- Job: the rail on which a cutter arm slides along a kitchen wrap dispenser, by hand, over about 370 mm.
- Datum: inner face of the far end wall, at 20 °C.
- Far wall: 2 mm thick at the rail, with a 3.2 mm hole for an M3 x 8 button-head screw from outside.
- Near wall: inner face at 400.8 mm, with a blind socket 6.2 mm wide whose bottom is at 403.4 mm.
- The walls come 0.5 mm closer at 5 °C and move 0.7 mm apart at 40 °C. The rail must not press on them or drop out.
- The arm runs on two bought plain bushes of 6 mm bore, each 6 mm long, and needs 0.1 to 0.3 mm of play.
- Load: a hand lifts or tugs with 40 N at the middle.
- Damp hands; the rail is in full view.
- 120,000 a year.

A 6 mm bore and at least 0.1 mm of play point to bar of 5.9 mm. It is drawn 304 stainless, which resists damp hands and needs no machining along its length, only polishing.

At mid-span, 40 N gives 40 x 400.8 / 4 = 4,010 N·mm, or about 200 MPa in a 5.9 mm section. Drawn bar takes that.

The length is 402.8 mm, so the near end sits 2 mm deep in its socket with 0.6 mm to spare. At 5 °C the walls close by 0.5 mm and the rod itself shortens by 0.1 mm, so it stays free. At 40 °C about 1.4 mm still sits in the socket.

The far end is tapped M3 for 8 mm in a hole drilled 11 mm deep; the screw reaches 6 mm in. Both ends have a 0.2 mm chamfer, so that they enter the bushes without scraping the lining.

CAD program (CadQuery, mm):

```python
"""Rod. The far end is at z = 0."""

import math
import cadquery as cq

ROD_D = 5.9
ROD_LONG = 402.8
ROD_CHAMFER = 0.2
ROD_THREAD, ROD_PITCH, ROD_TAPPED, ROD_DRILLED = 3, 0.5, 8, 11  # M3


def lean(height, angle):
    return height * math.tan(math.radians(angle))


core = (ROD_THREAD - ROD_PITCH) / 2
rod = (
    cq.Workplane("XZ")
    .polyline([
        (0, -ROD_LONG),
        (ROD_D / 2, -ROD_LONG),
        (ROD_D / 2, 0),
        (ROD_THREAD / 2, 0),
        (ROD_THREAD / 2, -ROD_TAPPED),
        (core, -ROD_TAPPED),
        (core, -ROD_DRILLED),
        (0, -ROD_DRILLED - lean(core, 20)),
    ])
    .close()
    .revolve(360, (0, 0, 0), (0, 1, 0))
    .edges("%CIRCLE")
    .edges(cq.selectors.RadiusNthSelector(-1))
    .chamfer(ROD_CHAMFER)
)

result = rod
```
